A thin floating tube needs a stiff rear end that a sealed plug can enter and leave. Positions are measured aft from the tube's rear edge.

- Stainless tube: 177 mm outside, 175.2 mm bore. A tab on its top edge, 10 mm wide and 0.91 mm thick, reaches 6 mm aft. The joint is watertight and permanent.
- Plug flange, 177 mm across, seats at 70 mm.
- Plug body 169.6 mm; its land, over the last 14 mm, 171.8 mm. The O-ring, about 171.1 mm across in its groove before it is squeezed, works at 44 to 49 mm in a 170 mm H8 bore.
- Six radial M5 screws at 62 mm, at 30 degrees from the top and every 60 degrees.
- A 6 mm pin in the plug, at the top and at 61 mm, must set the angle before the seal grips.
- Weights on 168.5 mm guides slide along the tube's floor and out through this part.
- A clamp wraps the outside, which stays at 177 mm.
- A screwdriver must be able to start the plug. Pull 500 N; one a year.

Roundness at the seal decides the process: I turn the outside and the 170 mm bore in one chucking from heavy stainless tube. The wall is 3.5 mm there, stiff enough to clamp on.

Welding comes after boring, so the seal sits 44 mm from the tube's edge. A 5 mm spigot centres the joint. The bore tapers from 173.4 mm at the spigot's tip to 170 mm, which leads the guides up from the tube's floor.

At the rear the bore opens to 172.2 mm for 16 mm. The O-ring passes the screw holes there with about 0.5 mm a side to spare and isn't cut. A 15 degree face then squeezes it.

Milling adds the pocket for the tab, 10.2 mm wide, and a flared notch for the pin, 6.2 mm wide and 13 mm deep. Two slots, 14 mm wide and 2.5 mm deep, take a screwdriver on opposite sides. The screw holes are 5.5 mm, drilled in a jig.

The model, in build123d:

```python
"""Collar. z runs aft from the tube's rear edge, and x points to the top, where the angles start."""

from math import radians, tan
from build123d import *

TUBE_D = 177
TUBE_R = TUBE_D / 2
M5_CLEAR = 5.5
BREAK = 0.5  # chamfer on turned edges
LEAD_ANGLE = 15  # of the face that squeezes the O-ring on its way in
TAB_W, TAB_LEN, TAB_R = 10, 6, 2
POCKET_W, POCKET_LEN, POCKET_DEPTH = TAB_W + 0.2, TAB_LEN + 0.3, 1.2
COLLAR_LEN = 70
COLLAR_SPIGOT_D, COLLAR_SPIGOT_LEN = 174.8, 5
NECK_BORE, NECK_LEN = 173.4, 28  # the taper's wide end, and its length
SEAL_BORE = 170  # H8
COLLAR_MOUTH_D, COLLAR_MOUTH_LEN = 172.2, 16  # 1 wider than the O-ring, which the plug's nose holds in its middle
COLLAR_LEAD = (COLLAR_MOUTH_D - SEAL_BORE) / 2 / tan(radians(LEAD_ANGLE))
PRY_ANGLES, PRY_W, PRY_DEPTH = (120, 300), 14, 2.5  # a screwdriver turned in each slot lifts the plug the 6 mm that free its seal
KEY_D = 6
KEY_NOTCH_W, KEY_NOTCH_DEPTH, KEY_FLARE = KEY_D + 0.2, 13, 1
PLUG_SCREWS = 6
PLUG_SCREW_IN = 8
PLUG_SCREW_ANGLES = [30 + 360 / PLUG_SCREWS * k for k in range(PLUG_SCREWS)]


def radial(station, angle, radius):
    """A place on a cylinder about z, with its own z pointing outward."""
    return Rot(0, 0, angle) * Pos(radius, 0, station) * Rot(0, 90, 0)


def notch(width, depth, flare):
    """A notch with a flared mouth, from y = 0 to y = depth."""
    half = width / 2
    with BuildSketch() as opening:
        Polygon((half + flare, 0), (half, flare), (half, depth), (-half, depth), (-half, flare), (-half - flare, 0), align=None)
    return opening.sketch


def collar_outside():
    spigot = COLLAR_SPIGOT_D / 2
    return [(spigot - BREAK / 2, -COLLAR_SPIGOT_LEN), (spigot, BREAK - COLLAR_SPIGOT_LEN), (spigot, 0), (TUBE_R, 0), (TUBE_R, COLLAR_LEN - BREAK), (TUBE_R - BREAK, COLLAR_LEN)]


def collar_inside():
    mouth, step = COLLAR_MOUTH_D / 2, COLLAR_LEN - COLLAR_MOUTH_LEN
    return [(mouth + BREAK, COLLAR_LEN), (mouth, COLLAR_LEN - BREAK), (mouth, step), (SEAL_BORE / 2, step - COLLAR_LEAD),
            (SEAL_BORE / 2, NECK_LEN - COLLAR_SPIGOT_LEN), (NECK_BORE / 2, -COLLAR_SPIGOT_LEN)]


key_notch = Plane((0, 0, COLLAR_LEN), x_dir=(0, -1, 0), z_dir=(1, 0, 0)) * notch(KEY_NOTCH_W, KEY_NOTCH_DEPTH, KEY_FLARE)
with BuildPart() as collar:
    with BuildSketch(Plane.XZ):
        Polygon(*collar_outside(), *collar_inside(), align=None)
    revolve(axis=Axis.Z)
    with Locations(*[radial(COLLAR_LEN - PLUG_SCREW_IN, angle, TUBE_R) for angle in PLUG_SCREW_ANGLES]):
        Hole(M5_CLEAR / 2, TUBE_R - SEAL_BORE / 2)
    with Locations(*[radial(COLLAR_LEN, angle, TUBE_R) for angle in PRY_ANGLES]):
        Box(2 * PRY_DEPTH, PRY_W, 2 * (TUBE_R - SEAL_BORE / 2), mode=Mode.SUBTRACT)
    extrude(key_notch, amount=TUBE_D, dir=(1, 0, 0), mode=Mode.SUBTRACT)
    with BuildSketch(Plane.YZ.offset(TUBE_R)):
        with Locations((0, POCKET_LEN)):
            RectangleRounded(POCKET_W, POCKET_LEN + 2 * COLLAR_SPIGOT_LEN, TAB_R, align=(Align.CENTER, Align.MAX))
    extrude(amount=-POCKET_DEPTH, mode=Mode.SUBTRACT)

result = collar.part
```
